- Two of these, set half a turn apart about an exhaust pipe's axis, close a square upstand on the roof of an outdoor generator room.
- Roof: 2.5 mm aluminium, falling 1.5° to both sides of a ridge that runs through the axis.
- Heights count from the ridge. Inside stands a round sleeve, 460 mm across and 81 mm high.
- On site a square hood, 595 mm inside, comes down over the upstand. Its skirt ends at 106 mm, its lid lies at 179 mm.
- Along the ridge, a silencer support stands 311 mm from the axis on one side.
- Driving rain. Until the hood is fitted, rain falls between upstand and sleeve and must run off.
- Few people here weld aluminium well.
- 120 pieces a year.

The upstand has to reach into the hood, fit the ridge and let water out. I cut it from 2.5 mm 5052, the roof's own thickness, so that the two weld evenly. At 120 a year, laser and press brake need no tool.

- **An L with one bend.** Two equal pieces close the square, and only two corners are left to weld.
- **580 mm outside.** That leaves 7.5 mm to the hood on each side and 21 mm to the silencer support.
- **Height.** The top edge stands 133 mm above the ridge, so the hood's skirt laps it by 27 mm.
- **Lower edge.** The leg across the ridge is cut to a shallow peak that follows the 1.5° falls. A straight edge would leave a gap of over 7 mm at its ends to fill with weld.
- **Three notches, 40 × 15 mm,** in the foot of the other leg. That leg lies on the downhill side, where the trapped rain collects.

CAD program (CadQuery, mm):

```python
"""Curb half. A side and an end of the upstand round the exhaust; the end straddles the ridge, and the rain leaves by notches in the side.

X runs along the ridge; Z counts from 197 mm below it.
"""

from math import radians, tan
import cadquery as cq

WIDTH = 3050
SIDE = WIDTH / 2
RELIEF = 1.5  # the peaked cut ends this far short of a bend of PANEL_R
SKIN = 2.5
PANEL_R = 3  # it only sets where that cut ends; the bend itself is SKIN inside
NOTCH = SKIN + PANEL_R + RELIEF
FASCIA_H = 157
ROOF_PITCH = 1.5  # degrees
CURB = 580
CURB_TOP = 330
CURB_WEEP, CURB_WEEP_X = (40, 15), (-230, 0, 230)


def roof_line(y):
    """The top face of the roof, above the program's origin."""
    return FASCIA_H + (SIDE - abs(y)) * tan(radians(ROOF_PITCH))


half, (w, h) = CURB / 2, CURB_WEEP
foot = roof_line(half - NOTCH)
inner = half - SKIN

curb = (
    cq.Workplane("XY", origin=(0, 0, foot))
    .polyline([(-half, -half), (half, -half), (half, inner), (inner, inner), (inner, -inner), (-half, -inner)])
    .close()
    .extrude(CURB_TOP - foot)
    .edges("|Z and >X and <Y")
    .fillet(2 * SKIN)
    .edges(cq.selectors.NearestToPointSelector((inner, -inner, (foot + CURB_TOP) / 2)))
    .fillet(SKIN)
)

ridge = (
    cq.Workplane("YZ", origin=(inner, 0, 0))
    .polyline([(half - NOTCH, foot), (0, roof_line(0)), (NOTCH - half, foot)])
    .close()
    .extrude(SKIN)
)

weeps = (
    cq.Workplane("XZ", origin=(0, -half, foot))
    .pushPoints([(x, 0) for x in CURB_WEEP_X])
    .rect(w, 2 * h)
    .extrude(-SKIN)
    .edges("|Y")
    .fillet(5)
)

result = curb.cut(ridge).cut(weeps)
```
